A gripper's touch sensor has a small circuit board that rides on the hand's column. House it.

Datum: the middle of the box's seat on one flat of the column, a hexagon 22 mm across flats standing upright. It lies on the flat's centre line, 28 mm above the column's lower end. The flat has M3 threads 8 mm above and below the middle, 6.5 mm deep, and a 3 mm hole, 3 mm deep, 2 mm above the middle. Air fittings begin 15.4 mm above the middle, so stay below them.

The board is 24 x 24 x 1.6 mm, with 3.2 mm holes matching the threads. We stock M3x16 screws and want the same two to hold board and housing. Two side-entry sockets, 4.8 mm high, face left and right with their mouths 15 mm from the middle. Seen from the front, the right one is 5.9 mm wide and sits 7.5 mm below centre; the left one is 7.9 mm wide and central. Plugs must be easy to pinch.

A snap-on lid closes the front. The hand is wiped with a damp cloth, never hosed. 100 a year.

At 100 a year a small box with bosses, notches and snap grooves is cheapest printed, and resin gives the fine detail that the snaps need.

The box is 28 mm square and 15 mm deep, with 1.5 mm walls. The sockets' mouths stand 1 mm out of its sides, so fingers can reach a plug's head. Their notches have 0.4 mm of room on each side and floors rounded to 1.2 mm, since the walls flex there when the lid snaps on.

Two 6.5 mm bosses carry the board 8 mm above the column. An M3x16 screw then has 16 − 8 − 1.6 = 6.4 mm left for the 6.5 mm thread, and clamps board and box together.

A saddle 2 mm deep straddles the flat with 0.15 mm play and stops the box from twisting. A 2.7 mm peg sets its height, and being off centre it allows only one way up. Grooves inside the upper and lower walls take the lid's catches.

CAD program (build123d, mm):

```python
"""Board housing. Origin at the datum on the column's flat: z points out of the flat, y up, and x to the right as seen from the front."""

from build123d import *

M3_CLEAR = 3.4
COLUMN_AF = 22
BOX = 28
BOX_H = 15
BOX_WALL = 1.5
BOX_R = 3
LID_PLAY = 0.2
LID_RIM_H = 2.8
WINDOW_PLAY = 0.4
CATCH, CATCH_LAND, CATCH_L, CATCH_Z = 0.4, 0.3, 8, BOX_H - 1.2  # the lid snaps into the upper and the lower wall; a blade in the joint bows one free
CATCH_PLAY, CATCH_ROOM = 0.1, 0.2  # the groove's room round the catch, and past its barb
NOTCH_R = 1.2  # round floor of the sockets' notches, where the walls flex as the lid snaps on
BOARD_T = 1.6
BOARD_Z = 8
BOARD_SCREW_Y = 8
BOARD_SCREWS = [(0, BOARD_SCREW_Y), (0, -BOARD_SCREW_Y)]
BOSS_D, SADDLE_W, SADDLE_H, SADDLE_PLAY = 6.5, 19, 2, 0.15  # the saddle straddles the column's flat
PEG_Y, PEG_D, PEG_H, PEG_PLAY = 2, 3, 2.5, 0.3  # the peg sets the housing's height, one way up
SOCKET_L = 7.6
SOCKET_MOUTH = BOX / 2 + 1  # both mouths stand out of the free sides, so that two fingers pinch a plug's head
SENSOR_SOCKET = (SOCKET_MOUTH, -7.5, 90)  # middle of the mouth, and the turn that faces it outward
SIGNAL_SOCKET = (-SOCKET_MOUTH, 0, -90)
UP, DOWN = (Align.CENTER, Align.CENTER, Align.MIN), (Align.CENTER, Align.CENTER, Align.MAX)


def socket_place(x, y, turn):
    """In the housing's frame: origin on the board under the socket's mouth, -y out of the mouth."""
    return Pos(x, y, BOARD_Z + BOARD_T) * Rot(0, 0, turn)


def socket_width(pins):
    return 2 * pins + 1.9


def socket_notches():
    """Cuts down to the board, open toward the lid, through which the sockets stand out"""
    for socket, pins in ((SENSOR_SOCKET, 2), (SIGNAL_SOCKET, 3)):
        with BuildSketch(Plane(socket_place(*socket) * Pos(0, 0, -NOTCH_R) * Rot(90, 0, 0))) as notch:
            Rectangle(socket_width(pins) + 2 * WINDOW_PLAY, BOX_H - BOARD_Z - BOARD_T + NOTCH_R, align=(Align.CENTER, Align.MIN))
            fillet(notch.vertices().group_by(Axis.Y)[0], NOTCH_R)
        extrude(notch.sketch, -SOCKET_L, mode=Mode.SUBTRACT)


def lid_catches(play, room, mode):
    """The shape of the lid's ridges, with a square catch and a long lead-in, cut here as grooves into the upper and the lower wall"""
    rim, crest = BOX / 2 - BOX_WALL - LID_PLAY, BOX / 2 - BOX_WALL + CATCH + play
    corners = [(rim, BOX_H - LID_RIM_H), (crest, CATCH_Z - CATCH_LAND - play), (crest, CATCH_Z + room), (rim, CATCH_Z + room)]
    with BuildSketch(Plane.YZ) as ridges:
        Polygon(*corners, align=None)
        mirror(about=Plane.YZ)
    return extrude(ridges.sketch, CATCH_L / 2 + play, both=True, mode=mode)


with BuildPart() as housing:
    with BuildSketch():
        RectangleRounded(BOX, BOX, BOX_R)
    extrude(amount=BOX_H)
    with BuildSketch(Plane.XY.offset(BOX_WALL)):
        RectangleRounded(BOX - 2 * BOX_WALL, BOX - 2 * BOX_WALL, BOX_R - BOX_WALL)
    extrude(amount=BOX_H, mode=Mode.SUBTRACT)
    with Locations(*BOARD_SCREWS):
        Cylinder(BOSS_D / 2, BOARD_Z, align=UP)
        Cylinder(M3_CLEAR / 2, BOARD_Z, align=UP, mode=Mode.SUBTRACT)
    with BuildSketch(Plane.XZ):
        Rectangle(SADDLE_W, SADDLE_H, align=(Align.CENTER, Align.MAX))
        with Locations((0, -COLUMN_AF / 2)):
            RegularPolygon(COLUMN_AF / 2 + SADDLE_PLAY, 6, major_radius=False, mode=Mode.SUBTRACT)
    extrude(amount=BOX / 2 - BOX_R, both=True)
    with Locations((0, PEG_Y)):
        Cylinder((PEG_D - PEG_PLAY) / 2, PEG_H, align=DOWN)
    chamfer(housing.edges().sort_by(Axis.Z)[0], 0.4)
    socket_notches()
    lid_catches(CATCH_PLAY, CATCH_ROOM, Mode.SUBTRACT)

result = housing.part
```
